A press post slides up and down through a collar beside the forming table of a rice machine, 60 times a minute. This piece moves with the post and keeps rice and splashes out of the collar's bearing.

Heights are from the flat top of the pedestal, with the post up. The collar is 18 mm in diameter and its bearing's flange ends at 31 mm. The post is 10 mm thick up to a shoulder at 61.5 mm, and 8 mm above it. A clamping head 30 mm across sits on the 8 mm part, with its underside at 64 mm. From there the post goes down by 24 mm. The collar must stay covered throughout, and nothing may hit the pedestal. The area is wiped with hot water. Quantity: 2,400 a year.

A cap that hangs over the collar like a bell does this without a rubbing seal. Its length follows from the stroke. With the post up, the rim must still lie below the collar's top; with it down, it must clear the pedestal. At 38 mm long, hung from the head, the rim stands at 26 mm and then at 2 mm. So it overlaps the bearing's flange by 5 mm at worst and never touches down.

The top is 2.5 mm thick, just the space between shoulder and head, and has an 8.2 mm hole. The head traps it there, so it needs no fixing of its own.

The outside is 30 mm at the rim, no wider than the head, which roofs the top. With 2.5 mm walls, about 3 mm of air remains round the collar, too wide for a film of starch to bridge easily. I mould it in acetal, with the upper edge rounded at 3 mm for wiping.

The part in build123d (millimetres):

```python
"""Sleeve. Keeps rice out of the post's collar.

z = 0 is its top face, under the head: 64 mm above the pedestal with the post up.
"""

import math
from build123d import *

THIN = 2.5  # PP and acetal pieces
DRAFT = 1
SLEEVE_D = 30
SLEEVE_H = 38
SHAFT_D = 8


def level(z):
    return Plane.XY.offset(z)


def discs(plane, d, *centres):
    with BuildSketch(plane) as face:
        with Locations(*(centres or [(0, 0)])):
            Circle(d / 2)
    return face.sketch


def drafted(sketch, amount, angle=DRAFT, edge=0, mode=Mode.ADD):
    """Extrudes with walls that lean in by angle, and rounds the far edges."""
    solids = []
    for face in sketch.faces():
        way = face.normal_at() * math.copysign(1, amount)
        with BuildPart() as prism:
            extrude(face, amount=abs(amount), dir=way)
            ends = prism.faces().sort_by(Axis(face.center(), way))
            draft(ends[1:-1], Plane(face.center(), z_dir=way), angle)
            if edge:
                fillet(prism.faces().sort_by(Axis(face.center(), way))[-1].edges(), edge)
        solids.append(prism.part)
    add(solids, mode=mode)


def cut(sketch, amount):
    extrude(sketch, amount=amount, mode=Mode.SUBTRACT)


with BuildPart() as sleeve:
    drafted(discs(level(-SLEEVE_H), SLEEVE_D), SLEEVE_H, edge=3)
    drafted(discs(level(-SLEEVE_H), SLEEVE_D - 2 * THIN), SLEEVE_H - THIN, edge=1, mode=Mode.SUBTRACT)
    cut(discs(level(0), SHAFT_D + 0.2), -THIN)

result = sleeve.part
```
